A panning camera head is closed from behind by this shell, which also holds the loudspeaker and limits a hand-swung visor. Datum: head's centre, x along the ears, rear at +y; mm.
- Front shell, radius 41.6: meets at y 0. Its 4.3 bosses end at y 0.8, at x ±32, z ±18.5. A tongue on its crown, 1 thick, enters 1.3.
- Ball's pivots on the x axis: a journal of 11.4 at -x, a fixed key 8 high and 9 long at +x, shoulders 28.1 from centre, ends at 30.8.
- Neck hub: radius 18.7, flange of radius 21.4 from z -32.9 to -31.3. A harness 3.6 thick rises from it at the rear.
- Speaker: 36 across, 4.8 deep, front rim at y 32.6, where it is glued to this shell.
- Visor: inner radius 42.1, ring bores 25.8, inner faces 40.35 from centre. Raised, its rear edge lies at z 7 for x 17 to 25 each side. Lowered, its edge lies at y 0 below the ears.
- 50 N may press on the crown.
- 100,000 a year.

Sound decides the back. A flat ring with a shallow dome inside it replaces part of the sphere, so the speaker's rim can sit right against the wall, centred by a ring with 0.15 mm of clearance. Forty-four holes of 1.2 mm give 44 x 1.13 = 50 mm² of opening. They lie in shallow slots, 0.4 mm deep.

Both visor stops are moulded on. Two pegs on the back catch the raised visor's edge at z 7. Two rounded tabs just behind the seam, 18.6 mm below the ears' axis, catch it when lowered.

The shell is ABS, 2 mm thick on the sphere. Its ribs and ears complete the front shell's halves of the ball's pivots and the visor's, and its chin groove closes round the hub's flange. A 12 mm notch lets the harness up.

Four screws sit in deep wells. Where these leave the curved skin at a slant, a small radius removes the feather edge.

The model, in CadQuery:

```python
"""Helmet rear."""

from math import radians, sqrt, tan, hypot
import cadquery as cq

SIDES = (1, -1)
DRAFT = 0.7  # ribs, bosses and bores
SLOPE = tan(radians(3))  # faces that lie along the pull of a half shell are shallow cones
NECK_Z = 67
HEAD_Z = 102
CLEAR = 2.4
BOSS = 4.4
WELL = 4.6
WELL_WALL = 1
SEAT = 1.5
SPIGOT, SPIGOT_PLAY = 0.8, 0.3  # a front boss enters the rear one so far
HUB_FLANGE_R = 21.4
HELMET_R, HELMET_WALL = 41.6, 2
FACE_Y = -26
RIM_R = 30.4
BEVEL_R = 33.6
PANEL_Y, PANEL_R, PANEL_TOP = 34.2, 18.4, 37
GRILLE = [(14.5, 2), (27.5, 7), (32, 9), (33, 8), (32, 9), (27.5, 7), (14.5, 2)]  # length of each slot, and its holes
GRILLE_ROW, GRILLE_PITCH, GRILLE_SLOT, GRILLE_HOLE, GRILLE_DEPTH = 4.65, 3.3, 2.7, 1.2, 0.4
SIDE_X = 38.6
CHIN_Z = NECK_Z + 0.7 - HEAD_Z
COLLAR_R, COLLAR_T, GROOVE_H = 19, 1.4, 1.6  # the groove that holds the hub's flange
CABLE_NOTCH = 12
HELMET_SCREWS, WELL_EDGE = [(s * 32, t * 18.5) for s in SIDES for t in SIDES], 0.3
TONGUE_T, TONGUE_H = 0.95, 1.3
PEG_X, PEG_Z, PEG_W, PEG_H, PEG_Y = 19.7, 7, 3.4, 2, 39.4  # stop the raised visor
NUB_Z, NUB_X, NUB_R, NUB_T = -18.6, 39.2, 3, 1.1  # rounded tabs, which stop the lowered visor
PILLOW_X, PILLOW_T, PILLOW_Z, PILLOW_DRAFT, RIB_ROOT = 28.3, 1.5, (-7.6, 13.4), 0.55, 0.6  # ribs that carry the ball
SPEAKER = 36
SPEAKER_Y = 32.6
EAR_R, EAR_STEP_R, EAR_DISH_R, EAR_STEP_X, EAR_X, EAR_DISH = 12.7, 9.5, 7.9, 43.5, 45.4, 0.6
EAR_SHOULDER_R, EAR_SHOULDER_X, EAR_BAR = 14.2, 40.5, (13, 2.8)
TRUNNION = 11.4
PIVOT_END = 30.8
SOCKET_KEY = (8, 9)
KEY_WEDGE = 0.08
X, Y, Z = cq.Vector(1, 0, 0), cq.Vector(0, 1, 0), cq.Vector(0, 0, 1)


def outline(points, plane):
    """A closed wire on a plane. A point of four numbers is an arc through the first two to the last two; an odd number after these is the radius of its corner."""
    corners = [point[:len(point) // 2 * 2] for point in points]
    path = cq.Workplane("XY").moveTo(*corners[0])
    for corner in corners[1:]:
        path = path.threePointArc(corner[:2], corner[2:]) if len(corner) == 4 else path.lineTo(*corner)
    wire = path.close().val()
    for *_, x, y, radius in (point for point in points if len(point) % 2):
        nearest = min(wire.Vertices(), key=lambda v: hypot(v.X - x, v.Y - y))
        wire = wire.fillet2D(radius, [nearest])
    return cq.Workplane(plane).newObject([wire.moved(plane.location)]).toPending()


def turned(points, way=Z, at=(0, 0, 0)):
    """An outline of (radius, height) revolved about an axis."""
    out = X if abs(way.x) < 0.5 else Z
    return outline(points, cq.Plane(at, out, out.cross(way))).revolve(360, (0, 0, 0), (0, 1, 0))


def peg(at, way, d, length, draft=DRAFT):
    """A round boss or hole of diameter d at its tip, which widens along the way."""
    at = cq.Vector(at)
    if draft:
        return cq.Workplane(obj=cq.Solid.makeCone(d / 2, d / 2 + length * tan(radians(draft)), length, at, way))
    return cq.Workplane(obj=cq.Solid.makeCylinder(d / 2, length, at, way))


def rib(at, way, w, h, length, draft=DRAFT):
    """A rib or notch of w (along x) by h at its tip, which widens along the way."""
    grow = 2 * length * tan(radians(draft))
    plane = cq.Plane(cq.Vector(at) + way * length, X, way * -1)
    return cq.Workplane(plane).rect(w + grow, h + grow).workplane(offset=length).rect(w, h).loft(ruled=True)


def on_sphere(edge, r):
    return all(abs(edge.positionAt(t).Length - r) < 0.01 for t in (0.25, 0.5, 0.75))


def flats(x, r, slope=SLOPE):
    """What is left between two side flats at x, which fall away from radius r."""
    return turned([(0, -x - r * slope), (60, -x + (60 - r) * slope), (60, x - (60 - r) * slope), (0, x + r * slope)], X)


def screw_well(x, y, z):
    """The counterbore of a screw that goes in from behind, with its seat at y."""
    return peg((x, y, z), Y, WELL, 30)


def screw_tube(x, y, z):
    """The wall round that counterbore, inside a rear shell."""
    return peg((x, y - SEAT - SPIGOT, z), Y, WELL + 2 * WELL_WALL, 30)


def screw_way(x, y, z):
    """The screw's hole, and the socket for the front shell's boss."""
    r = (BOSS + SPIGOT_PLAY) / 2
    return turned([(0, 1), (CLEAR / 2, 1), (CLEAR / 2, -SEAT), (r, -SEAT), (r + 0.1, -SEAT - SPIGOT - 0.1), (0, -SEAT - SPIGOT - 0.1)], Y, (x, y, z))


def across(r, at):
    """The half chord of a circle."""
    return sqrt(r * r - at * at)


def helmet_form(t=0):
    """The whole helmet without its openings, t inside its skin."""
    r, face, panel = HELMET_R - t, FACE_Y + t, PANEL_Y - 0.8 * t
    rim = [(across(r, face), face, t / 2)] if t else [(RIM_R, face), (RIM_R + 0.2, face + 0.4), (BEVEL_R, -across(r, BEVEL_R))]
    edge = PANEL_R - 1.2 * t
    dome = (edge ** 2 + (PANEL_TOP - PANEL_Y) ** 2) / (2 * (PANEL_TOP - PANEL_Y))
    top = panel + PANEL_TOP - PANEL_Y
    return (
        turned([(0, face), *rim, (r, 0, across(r, panel), panel, *[t / 2] * bool(t)), (edge, panel), (edge / 2, top - dome + across(dome, edge / 2), 0, top)], Y)
        .intersect(flats(SIDE_X - 0.9 * t, EAR_STEP_R))
        .intersect(turned([(0, CHIN_Z - 1.2 + 0.7 * t), (60, CHIN_Z + 1.9 + 0.7 * t), (60, 60), (0, 60)]))
    )


def neck_groove():
    """The opening at the neck, with the groove for the hub's flange."""
    low, high, deep = CHIN_Z + COLLAR_T, CHIN_Z + COLLAR_T + GROOVE_H, HUB_FLANGE_R + 0.25
    return turned([(0, CHIN_Z - 3), (COLLAR_R, CHIN_Z - 3), (COLLAR_R, low), (deep, low + 0.15), (deep, high - 0.15), (COLLAR_R + 0.8, high), (COLLAR_R + 0.8, high + 2), (0, high + 2)])


def tongue(play):
    """The lip of the front shell, which enters the rear one"""
    r = HELMET_R - HELMET_WALL
    lip = turned([(r - 3 * play, -play), (r + TONGUE_T + play + 0.05, -play), (r + TONGUE_T + play, TONGUE_H + 2 * play), (r - 3 * play, TONGUE_H + 2 * play)], Y)
    return lip.intersect(
        cq.Workplane("XY").box(60 + 6 * play, 10, 30, centered=(True, True, False)).translate((0, 0, 22 - 3 * play))
    )


def ear_form(s):
    """An ear, half of it on each shell: a shoulder and a pivot for the visor's ring, and a dished cap with a bar."""
    dish = EAR_X - EAR_DISH
    ear = turned([(0, SIDE_X - 1), (EAR_SHOULDER_R, SIDE_X - 1), (EAR_SHOULDER_R, EAR_SHOULDER_X), (EAR_R, EAR_SHOULDER_X), (EAR_R - 0.05, EAR_STEP_X - 0.9),
                  (EAR_R - 0.35, EAR_STEP_X - 0.3, EAR_R - 1, EAR_STEP_X), (EAR_STEP_R + 0.1, EAR_STEP_X), (EAR_STEP_R, EAR_X - 0.3), (EAR_STEP_R - 0.3, EAR_X),
                  (EAR_DISH_R + 0.2, EAR_X), (EAR_DISH_R, dish), (0, dish)], X * s)
    bar = (
        cq.Workplane(cq.Plane((s * dish, 0, 0), Y, X * s))
        .placeSketch(cq.Sketch().rect(*EAR_BAR).vertices().fillet(0.9))
        .extrude(EAR_DISH, taper=15)
    )
    return ear.union(bar)


def ear_room(s, t=HELMET_WALL):
    return turned([(0, SIDE_X - 4), (EAR_R - t + 0.4, SIDE_X - 4), (EAR_R - t + 0.4, EAR_STEP_X - t - 0.3, 1), (0, EAR_X - EAR_DISH - 0.8 * t)], X * s)


def helmet_shell():
    """What both halves have: the neck's groove, the ribs for the ball, and the ears."""
    low, high = PILLOW_Z
    lip = CHIN_Z + COLLAR_T + GROOVE_H + 1.2
    pillows = [rib((s * (PILLOW_X + PILLOW_T / 2), 0, (low + high) / 2), Y, PILLOW_T, high - low, 32, PILLOW_DRAFT) for s in SIDES]
    stays = [rib((s * (PILLOW_X + 5.5), 0, high - 0.7), Y, 10, 1.1, 30, 0.55) for s in SIDES]
    bosses = [screw_tube(x, SEAT + SPIGOT, z) for x, z in HELMET_SCREWS]

    room = helmet_form(HELMET_WALL)
    for pillow in pillows:
        room = room.cut(pillow)
    room = room.edges().filter(
        lambda e: on_sphere(e, HELMET_R - HELMET_WALL) and PILLOW_X - 1 < abs(e.Center().x) < PILLOW_X + PILLOW_T + 1
    ).fillet(RIB_ROOT)
    for s in SIDES:
        room = room.union(ear_room(s))
    for solid in [turned([(0, -45), (30, -45), (30, lip + 0.5), (0, lip - 1)]), *stays, *bosses]:
        room = room.cut(solid)

    shell = helmet_form()
    for s in SIDES:
        shell = shell.union(ear_form(s))
    front = cq.Workplane("XY").box(300, 150, 300).translate((0, -75, 0))
    return (
        shell.cut(room)
        .cut(front)
        .cut(neck_groove())
        .cut(peg((-PIVOT_END, 0, 0), X, TRUNNION + 0.3, 4, 0))
        .cut(rib((PILLOW_X + 1, SOCKET_KEY[1] / 2 + 0.05, 0), Y * -1, 4, SOCKET_KEY[0] - KEY_WEDGE, 6))
    )


def visor_nub(s):
    """A quarter disc with a round edge: flat at the seam, where the visor meets it, and running out into the skin behind."""
    t, edge = NUB_T / 2, NUB_R - NUB_T / 2
    plane = cq.Plane((s * (NUB_X - NUB_R), 0, NUB_Z), X * s, Y)
    return outline([(0, -t - 0.15), (edge, -t), (NUB_R, 0, edge, t), (0, t + 0.15)], plane).revolve(90, (0, 0, 0), (0, -1, 0))


def grille_holes():
    return [((k - (count - 1) / 2) * GRILLE_PITCH, (row - 3) * GRILLE_ROW) for row, (_, count) in enumerate(GRILLE) for k in range(count)]


def make_helmet_rear():
    slots = cq.Workplane("XZ", origin=(0, PANEL_Y - 1, 0))
    for row, (length, _) in enumerate(GRILLE):
        slots = slots.pushPoints([(0, (row - 3) * GRILLE_ROW)]).slot2D(length, GRILLE_SLOT)
    slots = slots.extrude(-5).cut(helmet_form().translate((0, -GRILLE_DEPTH, 0)))

    r = SPEAKER / 2 + 0.15
    speaker_ring = turned([(r, SPEAKER_Y + 0.2), (r + 0.1, SPEAKER_Y - 1.6), (r + 1.1, SPEAKER_Y - 1.6), (r + 1.2, SPEAKER_Y + 0.2)], Y)
    harness_notch = rib((0, 23.5, CHIN_Z + COLLAR_T + 3.1), Y * -1, CABLE_NOTCH, 5, 7)
    pegs = [rib((s * PEG_X, PEG_Y, PEG_Z - PEG_H / 2 - 0.05), Y * -1, PEG_W, PEG_H, PEG_Y - PANEL_Y + 0.3) for s in SIDES]

    helmet = helmet_shell().cut(tongue(0.1)).cut(harness_notch)
    for x, z in HELMET_SCREWS:
        for hole in (screw_well, screw_way):
            helmet = helmet.cut(hole(x, SEAT + SPIGOT, z))
    # the wells leave the skin at a slant, and would end in a feather edge
    helmet = helmet.edges().filter(
        lambda e: on_sphere(e, HELMET_R) and any(hypot(e.Center().x - x, e.Center().z - z) < WELL / 2 for x, z in HELMET_SCREWS)
    ).fillet(WELL_EDGE)
    for solid in [speaker_ring, *pegs, *[visor_nub(s) for s in SIDES]]:
        helmet = helmet.union(solid)
    holes = cq.Workplane("XZ", origin=(0, SPEAKER_Y, 0)).pushPoints(grille_holes()).circle(GRILLE_HOLE / 2).extrude(-6)
    return helmet.cut(slots).cut(holes)


result = make_helmet_rear()
```
